We need a spinning sleeve for the drag stage of a vacuum pump; it drags gas along grooves in two fixed stators, one outside it and one inside. It turns at 90,000 rpm and may reach 100 °C.

Take the end face of its socket in the rotor as zero, and measure down. The socket is 46.92 mm in diameter and 3.5 deep, in a solid disc of 7075 aluminium, and is all that holds the sleeve. The outer stator has a 47.6 mm bore and starts at 4.5. The inner one is 43.5 mm outside and starts at 1. A fixed floor lies at 36.5, and gas has to turn round the sleeve's lower end above it. The closer the sleeve runs to both stators, the better the pump, but it must never touch. Yearly need: 4,000.

Speed sets the material. At radius 23.5 mm the sleeve runs at 221 m/s, and its hoop stress is 2,810 × 221² = 137 MPa. 7075-T6 carries that and expands with the rotor when warm.

It is a plain tube, 47 mm outside, 44 inside and 33.5 long, turned, bored and parted in one chucking. That keeps the wall even, which matters for balance.

The outside gap is 0.3 mm and the inside gap 0.25. Speed stretches the sleeve by about 0.04 mm in radius, which closes the outer gap and opens the inner one, so the outer starts wider.

It is 0.08 mm larger than its socket and is shrunk in. The solid disc should stretch less than the free tube, so that speed tightens the joint; this is to be tested. The end stops 3 mm above the floor and leaves the gas its turn.

The part in FreeCAD (millimetres):

```python
"""Inner drag sleeve, drawn upward from its lower end at z = 0; the end in the socket, the brief's zero, is at z = 33.5.

SLEEVE_Z and BELL_Z are the heights of its two ends in the pump, and serve only to give its length.
"""

import FreeCAD as App
import Part
from FreeCAD import Vector

SLEEVE_Z = -36
BELL_Z = -2.5
INNER_SLEEVE_D = 47
INNER_SLEEVE_ID = 44

bore = INNER_SLEEVE_ID
d = INNER_SLEEVE_D
h = BELL_Z - SLEEVE_Z

result = Part.makeCylinder(d / 2, h).cut(Part.makeCylinder(bore / 2, h))
Part.show(result)
```
